A press brake's die holder is wider than the upright bed plate that carries it. This part lies between them.

Datum: the bend line at the holder's underside; x along the bend, y toward the operator, z up.

1. Bed: S355 plate, 76.2 mm thick and 3200 long, centred on y = 0, with its top edge at z −48.
2. Holder: its foot, 164 mm wide and 3200 long, rests at z 0. Sixteen M12 bolts reach 20 mm below that, at x ±200, ±600, ±1000 and ±1400, y ±66.
3. Load: 1005 kN downward, spread along the bend.
4. Accuracy: bends must stay within 0.5 degrees along 3 m. One degree is 0.28 mm of height in the die's widest vee, of 32 mm, and 0.09 mm in its narrowest, of 10 mm.
5. Room: the back gauge comes to y −160, the sheet supports to y 114.
6. It is handled by crane.
7. Quantity: 300 a year.

The holder's bolts stand 66 mm off the bend line, but the bed ends at 38. So the table is a 200 mm wide plate welded on the bed's top edge, and it gives those bolts metal to hold in. It is S355, flame-cut from plate thicker than the 48 mm between bed and holder.

Strength is no issue: the force presses on the bed's edge with 1,005,000 / (3200 x 76.2) = 4 N/mm2. Straightness is. Half a degree is only 0.14 mm of height in the widest vee and 0.04 mm in the narrowest, and welding a 3.2 m seam bends a plate by more than I could accept. The top is therefore milled after the frame has been welded and stress-relieved, and the M12 threads are cut in the same setting.

Milling makes the top straight only while nothing presses on it. At full load the bed bows by 0.14 mm a metre and the table with it: 0.38 mm over the 2.7 m between the uprights, or 1.4 degrees in the widest vee. So requirement 4 is missed at full load, and no flat table can meet it. Shim strips under the die, thickest in the middle, must make up for the bow; they are picked by trial bends, anew for each force.

The sixteen M12 threads are 26 mm deep for bolts that enter 20. Two M16 threads at x ±900 take eye bolts, by which the crane lays the plate, a quarter of a tonne, on the bed. So these two are cut before welding, deeper by what the milling will take off. The welded frame is too heavy for them and must not be lifted by them.

The part in CadQuery (millimetres):

```python
"""Table."""

import cadquery as cq

SIDES = (-1, 1)
PITCH = {3: 0.5, 4: 0.7, 5: 0.8, 6: 1, 8: 1.25, 10: 1.5, 12: 1.75, 16: 2, 20: 2.5, 24: 3}
LENGTH = 3200
BED_Z = (40, 752)
TABLE_W, TABLE_Z = 200, 800
EYE_X = (-900, 900)  # eye bolts go into bed, table and die holder here
HOLDER_BOLTS = [(400 * (k - 3.5), s * 66) for k in range(8) for s in SIDES]


def tap(body, points, d, depth):
    """Blind tapped holes; the core hole goes three pitches further."""
    return (
        body.faces(">Z").workplane(origin=(0, 0, 0))
        .pushPoints(points)
        .hole(round(d - PITCH[d], 1), depth + 3 * PITCH[d])
        .faces(">Z").workplane(origin=(0, 0, 0))
        .pushPoints(points)
        .hole(d, depth)
    )


table = cq.Workplane("XY").rect(LENGTH, TABLE_W).extrude(BED_Z[1] - TABLE_Z)
table = tap(table, HOLDER_BOLTS, 12, 26)
table = tap(table, [(x, 0) for x in EYE_X], 16, 30)

result = table
```
